- A filler that shuts the open gap under a hinge pin in an AGV's wheel suspension, so that straps and debris cannot lodge there.
- Datum: the floor of the rebate it stands in, below the pin's middle.
- Pin: 15.96 mm across, its axis 17 mm above that floor. It does not move relative to the floor.
- Rebate: 42 mm from its step to the plate's rear edge, centred under the pin. The steel below is 13 mm thick.
- Swinging lugs pass on both sides, 64 mm apart.
- It carries no working load.
- Dusty floors, mopped daily. One per module, 300 a year.

With no load to carry, this is a plain block milled from flat C45 bar. It is 8.8 mm high, which leaves about 0.2 mm under the pin: closed to debris, yet the pin still slides in freely.

It fills the rebate's 42 mm, so the step squares it up. Its length of 60 mm keeps 2 mm from the moving lug on each side.

Two M5 cap screws, 40 mm apart, hold it down. They lie directly under the pin, so their heads sink 5.5 mm into the block and stay below its top. That leaves 3.3 mm of steel under each head. The screws go in before the pin, which then covers them.

The part in build123d (millimetres):

```python
"""Pin saddle."""

from build123d import *

CLEARANCE = {3: 3.4, 4: 4.5, 5: 5.5, 6: 6.6, 8: 9}
COUNTERBORE = {3: 6.5, 5: 9.5, 6: 11, 8: 14}
LOWER_TOP = 162
HINGE_Z = 177
BLOCK_W = 42
REBATE = 2
PIN_D = 16
BLOCK_FOOT = LOWER_TOP - REBATE - HINGE_Z
SADDLE_L, SADDLE_H, SADDLE_SCREWS = 60, -BLOCK_FOOT - PIN_D / 2 - 0.2, [(-20, 0), (20, 0)]  # shuts the gap under the pin
COVER_SINK = 5.5


def bore(d, z0, z1, spots=((0, 0),), mode=Mode.SUBTRACT):
    """Plain cylinders from z0 to z1, cut from the part in hand or added to it."""
    with Locations(*[(x, y, (z0 + z1) / 2) for x, y in spots]):
        Cylinder(d / 2, abs(z1 - z0), mode=mode)


def counterbored(size, top, bottom, sink, spots):
    """Holes for cap screws, with the heads sunk into the face at top."""
    bore(CLEARANCE[size], top, bottom, spots)
    bore(COUNTERBORE[size], top, top + (sink if bottom > top else -sink), spots)


with BuildPart() as saddle:
    Box(SADDLE_L, BLOCK_W, SADDLE_H, align=(Align.CENTER, Align.CENTER, Align.MIN))
    counterbored(5, SADDLE_H, 0, COVER_SINK, SADDLE_SCREWS)

result = saddle.part
```
